Dirt enters a pool robot's basket through its bottom door and must not fall back out when the pump stops. We need the piece that leads the water up from the door and carries a soft flap.

Datum: the centre of the door's opening, at the top of its collar; x across, y back, z up, mm. The opening is 160 × 28. The collar round it has a 2 mm wall, with corners of about 6 radius outside. Two bosses for 3.5 screws stand at x = ±89, y = 0, level with the collar. The basket's floor lies 11 below.

The silicone flap is 1.2 thick, 3 at its front edge, with four 2.7 holes at x = ±22 and ±66, y = −11.5. It should lie flat at z = 22 and open upward.

Flow is 12 m³/h, with leaves and sand. The owner replaces the flap by hand. 20,000 a year.

The piece is a short, wide tube that stands over the door's opening. PP is right for it: cheap, unharmed by pool water, and flexible enough for barbed pegs to strip out of the mould. It is injection moulded and parted in its flange.

The wall is 2 mm and the top lies 33 mm above the basket's floor, so the first layer of settled dirt stays below the rim; above that, the flap holds it back. The foot laps 2 mm over the door's collar with 0.15 mm of room, which locates the tube and limits leakage. Two round ears take the screws.

A ledge along the front of the top edge carries four pegs, 3 mm thick with barbs of 3.4 mm. The flap's 2.7 mm holes stretch over them and hold without tools.

The ledge takes 6 mm of the opening's depth. About 21.5 mm remain, and 12 m³/h passes at roughly 1 m/s, fast enough to carry leaves and sand.

The part in OpenSCAD (millimetres):

```openscad
// Intake chute, in the robot's coordinates: the brief's datum lies at (0, 185, -50), with the axes the same way round.

$fn = 96;

DRAFT = 0.75;
CLEAR = 3.9;
INTAKE_X = 80;
INTAKE_Y = [171, 199];
BASKET_Z = -61;
CHUTE_TOP = -28;
FLAP_PEGS = [-66, -22, 22, 66];
CHUTE_SEAT = -50;
CHUTE_SCREWS = [for (x = [-INTAKE_X - 9, INTAKE_X + 9]) [x, (INTAKE_Y[0] + INTAKE_Y[1]) / 2]];
BASKET_WALL = 2.2;

front = INTAKE_Y[0];
foot = CHUTE_SEAT - 2;
flange = CHUTE_SEAT + BASKET_WALL;
eps = 0.01;

function slope(height, angle = DRAFT) = abs(height) * tan(angle);

// A drafted round post, d across at its tip.
module post(d, root, tip) {
    translate([0, 0, root])
        cylinder(h = tip - root, r1 = d / 2 + slope(tip - root), r2 = d / 2);
}

// A drafted block, of these sizes at its root.
module pad(x0, x1, y0, y1, root, tip) {
    w = x1 - x0;
    d = y1 - y0;
    s = 2 * slope(tip - root);
    translate([(x0 + x1) / 2, (y0 + y1) / 2, root])
        linear_extrude(height = tip - root, scale = [(w - s) / w, (d - s) / d])
            square([w, d], center = true);
}

// A drafted block with round corners, of these sizes at its root.
module rounded_pad(x0, x1, y0, y1, root, tip, r) {
    hull()
        for (x = [x0 + r, x1 - r], y = [y0 + r, y1 - r])
            translate([x, y, root])
                cylinder(h = tip - root, r1 = r, r2 = r - slope(tip - root));
}

// The way from the intake up into the basket, or a wall round it.
module chute(grow, top) {
    rounded_pad(-INTAKE_X - grow, INTAKE_X + grow, INTAKE_Y[0] - grow, INTAKE_Y[1] + grow,
                BASKET_Z - (grow > 0 ? 1 : 3), top, 4 + grow);
}

module barbed_peg() {
    rotate_extrude()
        polygon([[0, -1], [1.5, -1], [1.5, 3], [1.7, 3.3], [1.1, 5], [0, 5]]);
}

module tube() {
    difference() {
        union() {
            difference() {
                union() {
                    chute(2, CHUTE_TOP);
                    chute(4, flange);
                }
                translate([-100, 150, BASKET_Z - 2])
                    cube([200, 70, foot - BASKET_Z + 2]);
                chute(2.15, CHUTE_SEAT);
            }
            for (p = CHUTE_SCREWS)
                translate(p) post(11, CHUTE_SEAT, flange);
        }
        chute(0, CHUTE_TOP + 0.1);
        for (p = CHUTE_SCREWS)
            translate([p[0], p[1], CHUTE_SEAT - eps])
                cylinder(h = BASKET_WALL + 2 * eps, d = CLEAR);
    }
    pad(-INTAKE_X + 6, INTAKE_X - 6, front - 0.5, front + 6, CHUTE_TOP - 2, CHUTE_TOP);
    // barbed pegs
    for (x = FLAP_PEGS)
        translate([x, front + 2.5, CHUTE_TOP]) barbed_peg();
}

tube();
```
